Inside the rear wall of a high-voltage unit, the mains terminals must be fenced off from the other wiring. Use x from the centreline (+ right from behind), y forward from the rear face, z up from the front plate's lower edge.

The wall's inner face is at y 1. The mains module fills x 9 to 85 and z 114 to 144, and its tabs reach y 34; the leads leave downward. The wall has M3 holes at x −8 and 93, z 112.5 and 145.5. An unused 16 x 20 opening (width x height) at x −8, z 129 must be closed from inside too.

The 0.7 kg supply stands on a bracket whose top needs steadying: it offers an M3 thread at x 50, y 83, in a face at z 154. Allow 7 N there, for the unit on its side. Keep within x −18 to 98, y 66 (except at the bracket's top) and z 160. 600 a year.

One bent strip does three jobs. It is 44 mm high and runs round the module as a box, open above and below, so the leads can leave downward. Its far wall is 13.5 mm from the ends of the tabs. The left flange runs on to x −17 and covers the unused opening with 1 mm to spare at its edge.

A 30 mm wide tongue rises from the far wall and bends forward onto the bracket's top. It spares a separate stay, and 7 N is little for it.

The material is 1 mm DC01 steel, which can be earthed through the wall it is screwed to. It is laser-cut, bent five times and zinc-plated. Four clinch nuts in the flanges let the screws go in from outside. The hole in the tongue is 3.8 mm, to take up the error of several bends.

The part in CadQuery (millimetres):

```python
"""Mains shield."""

import cadquery as cq

T = 1
BEND_R = 1
SCREW_IN = 7
CLEAR_M3 = 3.8
CLINCH_M3 = 4.2
W = 201.6
PAN_X = W / 2 - T - 0.3
ENTRY_Z = 129
BLANK_X = -8
BATTERY_WINDOW = (16, 20)
SHIELD_SCREW_X, SHIELD_SCREW_PITCH = (BLANK_X, 93), 33
SHIELD_X, SHIELD_DEPTH, SHIELD_H = (4.5, 86.5), 48, 44
WALL_TOP = 154
TAB_L = 30
SUPPLY_WALL_X = 57
SUPPLY_START = 68
UP = cq.Vector(0, 0, 1)

STAY = (SUPPLY_WALL_X - SCREW_IN, SUPPLY_START + TAB_L / 2)
SHIELD_SEATS = [(x, ENTRY_Z + s * SHIELD_SCREW_PITCH / 2) for x in SHIELD_SCREW_X for s in (-1, 1)]


def fold(plane, corners, start, end):
    """Bent sheet whose middle runs through the corners, from start to end along the plane's normal."""
    points = [cq.Vector(x, y, 0) for x, y in corners]
    ways = [(b - a).normalized() for a, b in zip(points, points[1:])]
    mitres = [
        (a + b).cross(UP) * (T / 2 / (1 + a.dot(b)))
        for a, b in zip([cq.Vector(0, 0, 0), *ways], [*ways, cq.Vector(0, 0, 0)])
    ]
    outline = [p + m for p, m in zip(points, mitres)] + [p - m for p, m in zip(points, mitres)][::-1]
    sheet = (
        cq.Workplane(plane)
        .workplane(offset=start)
        .polyline([(p.x, p.y) for p in outline])
        .close()
        .extrude(end - start)
    )
    middle = UP * ((start + end) / 2)
    for p, before, after in zip(points[1:], ways, ways[1:]):
        for side, radius in ((1, BEND_R), (-1, BEND_R + T)):
            bend = cq.Plane.named(plane).toWorldCoords(p + (after - before) * (side * T / 2) + middle)
            sheet = sheet.edges(cq.selectors.NearestToPointSelector(bend.toTuple())).fillet(radius)
    return sheet


(left, right), y, z = SHIELD_X, 1.5 * T, WALL_TOP + T / 2
corners = [
    (BLANK_X - BATTERY_WINDOW[0] / 2 - T, y),
    (left, y),
    (left, SHIELD_DEPTH),
    (right, SHIELD_DEPTH),
    (right, y),
    (PAN_X - T - BEND_R, y),
]
tongue = [(SHIELD_DEPTH, ENTRY_Z), (SHIELD_DEPTH, z), (STAY[1] + SCREW_IN, z)]  # steadies the supply's bracket

result = (
    fold("XY", corners, ENTRY_Z - SHIELD_H / 2, ENTRY_Z + SHIELD_H / 2)
    .union(fold("YZ", tongue, STAY[0] - TAB_L / 2, STAY[0] + TAB_L / 2))
    .copyWorkplane(cq.Workplane("XZ"))
    .pushPoints(SHIELD_SEATS)
    .hole(CLINCH_M3, 3 * T)
    .copyWorkplane(cq.Workplane("XY", origin=(0, 0, WALL_TOP + T)))
    .pushPoints([STAY])
    .hole(CLEAR_M3, 3 * T)
)
```
